Please design the part that keeps the magnets on a servo rotor if their adhesive lets go. Twenty magnets, 80 g together, form a crowned ring 47.0 across and 35.7 long, with small lead-ins at both ends. An end plate 47.6 across closes each end of that ring. The stator's bore round it is 48.6, and at least 0.4 a side must stay free for running. The adhesive between your part and the magnets needs 0.1 a side. The rotor turns at 3000 rpm and reaches about 100 C. The part lies in the magnetic gap, so it must neither short the poles nor take more of the gap than it has to. Quantity: 60,000 a year.

The load is small. At 314 rad/s, 80 g of magnets press outward with 0.033 MPa, and a wall of 0.2 at radius 23.7 carries that at about 4 MPa. So strength doesn't set the wall. I keep it at 0.2 because every tenth more widens the magnetic gap.

Stainless 304 hardly conducts flux, so it doesn't bridge neighbouring poles as plain steel would. Drawn tube this thin and this wide is costly to hold to size. A blank of strip, rolled and butt-welded by laser on a mandrel, takes its bore from the mandrel and keeps the seam flush inside.

The bore is 47.2 for the adhesive. The outside is then 47.6, level with the end plates, and leaves 0.5 to the stator. At 35.3 long it is 0.4 shorter than the magnets, so the end plates close on the rotor and not on the sleeve.

The model, in build123d:

```python
"""Magnet sleeve. It slides over the magnets with 0.1 a side for adhesive."""

from build123d import *

SHEET = 0.35
SHEETS = 102
STACK = SHEET * SHEETS
ROTOR_D = 41
MAGNET_H = 3
CROWN_D = ROTOR_D + 2 * MAGNET_H
SLEEVE_BORE, SLEEVE_T, SLEEVE_LENGTH = CROWN_D + 0.2, 0.2, STACK - 0.4
ON_Z = (Align.CENTER, Align.CENTER, Align.MIN)

with BuildPart() as sleeve:
    Cylinder(SLEEVE_BORE / 2 + SLEEVE_T, SLEEVE_LENGTH, align=ON_Z)
    Hole(SLEEVE_BORE / 2)

result = sleeve.part
```
